A steel rack screw turns against painted equipment ears, and this washer has to keep its head off the paint. It also has to stay on the screw from packing to disposal.

The datum is the flat under the screw's head, which is 10.8 mm across on an 11.2 mm head. From there down:

- a 0.3 mm fillet runs into a plain 4.25 mm neck;
- from 0.8 mm, thread crests grow, reaching 4.76 mm (4.65 to 4.80) at 2.0 mm;
- the pitch is 0.794 mm, and the gap between full crests is 0.69 mm wide at the top.

The washer goes on over the thread, by machine, either way round. The ear is at least 1.5 mm thick and its back must lie below 2.0 mm. Its slot is 7 by 10 mm with round ends. Thickness may not pass 1.2 mm.

Clamp is 2.1 kN, at worst 3.15 kN. Indoors, 5 to 45 °C, black. Quantity: 5,000,000 a year.

The bore decides this part. At 4.45 mm it runs free on the neck and catches 0.31 mm under the crests, so it must stretch 7% once and close again. Black PA6, conditioned with moisture, does that and is softer than the steel head on the paint. It is injection moulded, 32 a shot, and tumbled off its gates.

Chamfers of 0.15 mm on both edges let it seat over the fillet whichever way round it is fitted. They leave a 0.5 mm lip that, with its chamfers, can't drop far into the 0.69 mm gap between crests and wind off.

Thickness is 0.8 mm: under 0.5 mm, the back of a thin ear would lie among unfinished crests. The 11.0 mm diameter covers a centred slot and stays within the head's edge.

Over the slot the head bears on only about 32 mm², or 65 MPa at 2.1 kN and 98 MPa at 3.15 kN. Conditioned PA6 yields at about 45 MPa, so the nylon will squeeze out there as well as creep. The clamp that remains, and the nylon left between head and paint, must be tested.

The model, in CadQuery:

```python
"""Washer, built up from z = 0; the flat under the screw's head lies on its top, at z = WASHER_T."""

import cadquery as cq

WASHER_D = 11.0
WASHER_T = 0.8
WASHER_BORE = 4.45  # free on the neck, caught behind the crests
BORE_CHAMFER = 0.15  # seats on the neck's fillet either way round, and stops the 0.5 lip from dropping far between the crests

result = (
    cq.Workplane("XY")
    .circle(WASHER_D / 2)
    .circle(WASHER_BORE / 2)
    .extrude(WASHER_T)
    .edges("%CIRCLE")
    .edges(cq.selectors.RadiusNthSelector(0))
    .chamfer(BORE_CHAMFER)
)
```
